Two hydraulic jacks meet under each corner of a moving platform. Their joint housings pass through a pair of parallel walls, and this is one wall.

- Datum: midway between the two housings, whose axes are 240 mm apart.
- Housings: 159.9 mm in diameter. Each has a 220 mm flange that seats on the first wall with four M12 screws on a 186 mm circle.
- The walls' middles lie 144.5 and 277.5 mm from the jack pins.
- Each jack pushes up with 65.5 kN or pulls down with 33 kN, across its housing. At mid-stroke it leans about 37° from upright in the walls' plane, so that its push goes up and toward the other housing, and its pull down and outward.
- A top plate lies 225 mm above the datum. Side cheeks are 480 mm apart and end 130 to 150 mm below it. All are welded on.
- A service strut with an M20 stud presses on the first wall, 90 mm below the datum.
- 72 a year; both walls should be interchangeable.

The first wall takes more than the jack gives, because the pin overhangs: 65.5 × 277.5 / 133 = 137 kN, up along the jack. On a 160 mm bore in 25 mm plate that is 34 MPa of bearing pressure. I use S355, which welds to the top and cheeks.

The wall is 345 × 480 mm, cut by laser. On the first wall, push goes into the deep part above the bores, which has 145 mm of metal. Below and beside them 40 mm is enough. Pull loads the first wall there with 69 kN, and push tips the housing's tail down on the second wall with 65.5 × 144.5 / 133 = 71 kN. Even straight down, 71 kN on two 40 × 25 mm sections gives only 36 MPa on average; the jack's lean turns it toward wider metal.

Welding moves the walls, so the two are bored in line to 160 mm afterwards, set out from the first wall's M12 holes. The program shows the finished bores; the laser must cut them to 154 mm, or there is no metal left to bore.

The M12 and M20 holes are tapped right through. The second wall doesn't use them, but one pattern then serves both places.

CAD program (build123d, mm):

```python
"""Block wall. The origin is midway between the bores, on the face toward the jack pins. x points down, so `top` in extrude_wall is this wall's lower edge."""

from collections import namedtuple
from math import cos, radians, sin, tan
from build123d import *

Y = Vector(0, 1, 0)
Z = Vector(0, 0, 1)
UPRIGHT = (Align.CENTER, Align.CENTER, Align.MIN)
SIDES = (1, -1)
PITCH = {3: 0.5, 4: 0.7, 5: 0.8, 6: 1, 8: 1.25, 10: 1.5, 12: 1.75, 16: 2, 20: 2.5, 24: 3}
DRILL_POINT = 118
Bore = namedtuple("Bore", "at along d depth tap pitch thread end sink", defaults=(0, 0, 0, "point", 0))  # end: point, flat or through


def polar(r, angle, z=0):
    return Vector(r * cos(radians(angle)), r * sin(radians(angle)), z)


def pitch_circle(d, count, z=0, first=0):
    return [polar(d / 2, first + 360 * k / count, z) for k in range(count)]


def frame(at, z_dir, x_dir=None):
    return Plane(Vector(at), x_dir=x_dir, z_dir=z_dir).location


def tapped(at, along, size, thread, pitch=None, through=False):
    """A tapped hole; a blind one is drilled three pitches deeper than its thread."""
    pitch = pitch or PITCH[size]
    core = round(size - pitch + 0.01, 1)
    return Bore(Vector(at), Vector(along).normalized(), core, thread + (0 if through else 3 * pitch), size, pitch, thread, "through" if through else "point")


PAIR = 120  # each joint from the middle of its pair
HOUSING_D = 160
HOUSING_SCREWS = pitch_circle(186, 4, first=45)
WALL_T = 25
WALL_OVER = 120
WALL_HOLES = [tapped(p + Y * s * PAIR, Z, 12, WALL_T, through=True) for p in HOUSING_SCREWS for s in SIDES]
BLOCK_HALF = 240
BLOCK_CEILING = -225
STRUT_AT = Vector(90, 0)
STRUT_TAP = tapped(STRUT_AT, Z, 20, WALL_T, through=True)


def cut_holes(holes):
    """Drills, taps and countersinks the part that is being built."""
    kinds = {}
    for h in holes:
        kinds.setdefault(h[2:], []).append(h)
    for alike in kinds.values():
        h = alike[0]
        with Locations(*(frame(each.at, each.along) for each in alike)):
            Cylinder(h.d / 2, h.depth, align=UPRIGHT, mode=Mode.SUBTRACT)
            if h.tap:
                Cylinder(h.tap / 2, h.thread, align=UPRIGHT, mode=Mode.SUBTRACT)
            if h.sink:
                Cone(h.sink / 2, 0, h.sink / 2, align=UPRIGHT, mode=Mode.SUBTRACT)
        if h.end == "point":
            with Locations(*(frame(each.at + each.along * h.depth, each.along) for each in alike)):
                Cone(h.d / 2, 0, h.d / 2 / tan(radians(DRILL_POINT / 2)), align=UPRIGHT, mode=Mode.SUBTRACT)


def extrude_wall(top, bottom, half):
    """A wall that carries a pair of yoke housings, from x = bottom to top, in the part that is being built."""
    with BuildSketch() as outline:
        with Locations(((top + bottom) / 2, 0)):
            Rectangle(top - bottom, 2 * half)
    extrude(outline.sketch, WALL_T)
    for s in SIDES:
        with Locations((0, s * PAIR)):
            Cylinder(HOUSING_D / 2, WALL_T, align=UPRIGHT, mode=Mode.SUBTRACT)
            Cone(HOUSING_D / 2 + 1, HOUSING_D / 2, 1, align=UPRIGHT, mode=Mode.SUBTRACT)
    cut_holes(WALL_HOLES)


with BuildPart() as wall:
    extrude_wall(WALL_OVER, BLOCK_CEILING, BLOCK_HALF)
    cut_holes([STRUT_TAP])

result = wall.part
```
